Each of a robot's two compartment doors is driven by a crank through a connecting piece, 2,000 of them a year. It joins two upright pins 131 mm apart, one on the crank at 30 mm radius and one on the door's lever. Both pins are shoulders 5 mm across and 6 mm long, with 9 mm heads, and carry flanged plastic bushes 7 mm outside, 5 mm long including a 1 mm flange.

With the door open, the line between the pins passes 23.7 mm from the crank's axis, where a nut 25 mm across stands at the same level. The worst load comes with the door shut: a guest who pulls its edge with 100 N pushes about 710 N along the piece. It is dry and indoors, and swings slowly.

The 710 N is a push, so buckling decides the section. A straight bar of 14 x 4 mm aluminium over 131 mm buckles at about 3,000 N, four times the load. Beside each bush, 7 x 4 mm of metal is left, which gives 25 MPa.

The 4 mm thickness also suits the bushes: with their 1 mm flange the stack is 5 mm on a 6 mm shoulder, so the joint turns freely when the screw is tight. Half the width is 7 mm, and the edge passes the crank's nut with about 4 mm to spare.

Flat 5052-H32 sheet is laser-cut with round ends and needs no bend. The two 7 mm seats are reamed after cutting, because a laser's edge is too rough for a press fit. Their spacing, which sets where the door stands when shut, comes from the laser, as a reamer follows the hole it finds. Both ends are alike, so it cannot be fitted the wrong way round.

CAD program (CadQuery, mm):

```python
"""Door link."""

import math
import cadquery as cq

SIDES = (-1, 1)


def polar(r, degrees):
    return r * math.cos(math.radians(degrees)), r * math.sin(math.radians(degrees))


PIVOT_X = 138
PIVOT_Y = 214
PLATE = 4
DOOR_SWING = 100
LEVER_R = 30
CRANK_R = 30
LEVER_SHUT = DOOR_SWING / 2 - 90
CRANK_Y = PIVOT_Y + polar(LEVER_R, LEVER_SHUT)[1]
LEVER_PINS = {s: (s * (PIVOT_X + polar(LEVER_R, LEVER_SHUT)[0]), CRANK_Y) for s in SIDES}
CRANK_PINS = {s: (s * CRANK_R, CRANK_Y) for s in SIDES}  # shut, crank and links lie in one line, so that no pull on a door turns the crank
LINK_L = math.dist(LEVER_PINS[1], CRANK_PINS[1])
LINK_BUSH = 7


def make_door_link():
    return (
        cq.Workplane("XY")
        .center(LINK_L / 2, 0)
        .slot2D(LINK_L + 14, 14)
        .extrude(PLATE)
        .faces(">Z")
        .workplane(origin=(0, 0, 0))
        .pushPoints([(0, 0), (LINK_L, 0)])
        .hole(LINK_BUSH)
    )


result = make_door_link()
```
